A polished ferrule tip is spoiled by one scratch or a grain of dust. Design the cover that protects it from factory to port and comes off with two fingers. Nothing may ever touch the end face, even when the cover is pushed on hard.

The ferrule stands in the middle of a round recess in the plug's nose. Take the recess's floor as datum. The recess is 4.85 mm in diameter and 4.9 deep, with a 2.8 hole in its floor round the ferrule. The ferrule is 2.499 in diameter and ends 6.8 ahead of the floor; its last 0.9 is a cone. It is sprung and gives way backwards at about 8 N, so the cover must go on with less than that. We need 1,000,000 a year.

The stop must be on the housing, since the ferrule gives way. So the cap's sleeve reaches down to the recess's floor and lands there, with its inner end still 0.7 mm ahead of the tip.

It is a PP moulding from a two-plate mould. The sleeve is 4.4 mm outside at the head and tapers, so it enters the 4.85 recess freely. The bore is 2.65 and widens to the open end, clear of the ferrule.

Three small ribs do the holding. They leave 2.48 between them, 0.02 less than the ferrule, and grip 3.9 mm of its cylinder behind the cone. Tapered ends 1.0 long lead them on. The hold has to stay below the spring, which leaves little room for squeeze. With a gap of 2.44 the sleeve would have to give 0.03 a side. In PP with a 0.8 wall (E about 1300 MPa) that takes some 25 N on each rib, 75 N in all; at a friction of 0.2 that is a hold of 15 N against the spring's 8. The ferrule would be pushed back before the cap is home, and would then lift the cap off its stop. At 2.48 the squeeze of 0.02 holds with about 5 N. That is still to be tested; the ribs are grooves in the mould's core, which can be cut deeper if the first caps sit too loosely.

The head is 6.0 across and 2.1 long. It stands 1.7 clear of the nose, so a fingernail gets behind it.

CAD program (CadQuery, mm):

```python
"""Dust cap, along x with its open end toward +x. The recess's floor is at x = -0.5."""

from math import radians, tan
import cadquery as cq

DRAFT = 0.5
SLOPE = tan(radians(DRAFT))
NOSE_FLOOR = -0.5
CAP_TOP, CAP_D, CAP_HEAD_D, CAP_HEAD_L = -9.2, 4.4, 6.0, 2.1
CAP_BORE, CAP_WALL = 2.65, 1.2  # clear of the ferrule and its tip
CRUSH_GAP, CRUSH_R, CRUSH_L = 2.48, 0.25, 5.5  # three ribs grip the ferrule, by less than its spring presses
CRUSH_LEAD, CRUSH_TAPER = 1.0, 10


def turned(points):
    """A solid of revolution about x from (x, diameter) points."""
    return (
        cq.Workplane("XY")
        .polyline([(x, d / 2) for x, d in points])
        .close()
        .revolve(360, (0, 0, 0), (1, 0, 0))
    )


def across(x):
    return cq.Workplane("YZ", origin=(x, 0, 0))


under, floor = CAP_TOP + CAP_HEAD_L, CAP_TOP + CAP_WALL
cap = turned([(CAP_TOP, 0), (CAP_TOP, CAP_HEAD_D - 4 * CAP_HEAD_L * SLOPE), (under, CAP_HEAD_D), (under, CAP_D),
              (NOSE_FLOOR, CAP_D - 4 * (NOSE_FLOOR - under) * SLOPE),
              (NOSE_FLOOR, CAP_BORE + 2 * (NOSE_FLOOR - floor) * SLOPE), (floor, CAP_BORE), (floor, 0)])
cap = cap.edges("<X").fillet(0.4)

ribs = (
    across(floor)
    .polarArray(CRUSH_GAP / 2 + CRUSH_R, 0, 360, 3)
    .circle(CRUSH_R)
    .extrude(CRUSH_L)
)
leads = (
    across(floor + CRUSH_L)
    .polarArray(CRUSH_GAP / 2 + CRUSH_R, 0, 360, 3)
    .circle(CRUSH_R)
    .extrude(CRUSH_LEAD, taper=CRUSH_TAPER)
)

result = cap.union(ribs).union(leads)
```
